- Hand lever that lifts all the needles of a probe station at once, through a swing of 40°.
- Datum: the axis of the shaft that it turns; distances run forward.
- Rear end: a hub with a plain 9 mm bore, 12.5 mm deep, whose mouth is at 22 mm. Up to 28 mm the lever moves in a slot 12.8 mm wide.
- Front end: a plastic grip, 62 mm long, with an M8 thread 21 mm deep.
- The grip should be within easy reach from the front, but not project past the base's front edge, which lies at 283 mm on that side.
- Turning the shaft takes 3.5 N·m, brake drag included. The hand force must stay under 30 N.
- Worst case: someone leans on the middle of the grip with 100 N while the hub is against its stop.
- Used in a laboratory, touched daily. 60 a year.

Hand force sets the least length: 3.5 N·m / 30 N = 117 mm. The bar is 180 mm long, which puts the middle of the grip 233 mm from the shaft. Lifting then takes 3.5 / 0.233 = 15 N, and the grip ends at 264 mm, behind the base's front edge.

Leaning on it sets the material. The hub's bore limits the spigot to 9 mm, and there the stress is 100 N x 211 mm / 71 mm³ = 297 MPa. Mild steel would bend for good; tempered 42CrMo4 does not.

The bar itself is 11 mm, which leaves 0.9 mm on each side in the slot. It starts as tempered bright bar, so only the ends are turned. The spigot is plain, 12 mm long, with 0.02 mm of play for retaining compound; a thread there would cut into the most loaded section. At the front an M8 stud takes the grip. It is 18 mm long with its relief, so the grip seats on the bar's shoulder before the stud bottoms. Nickel plating protects it from hands.

The part in CadQuery (millimetres):

```python
"""Lever. Its plain spigot is bonded into the hub with retaining compound, and bears a hand that leans on the grip at the stop.
z runs forward from the hub's mouth, which is 22 mm in front of the shaft's axis."""

import cadquery as cq

BOND = 0.02  # play of a bonded seat
LEVER_D = 11
LEVER_L = 180
LEVER_SPIGOT = (9, 12)
LEVER_STUD = 18


d, length = LEVER_SPIGOT
lever = (
    cq.Workplane("XY", origin=(0, 0, -length))
    .circle((d - BOND) / 2)
    .extrude(length)
    .faces(">Z")
    .workplane()
    .circle(LEVER_D / 2)
    .extrude(LEVER_L)
    .faces(">Z")
    .workplane()
    .circle(6.2 / 2)
    .extrude(2)
    .faces(">Z")
    .workplane()
    .circle(8 / 2)
    .extrude(LEVER_STUD - 2)
    .faces("<Z or >Z")
    .edges()
    .chamfer(0.8)
)

result = lever
```
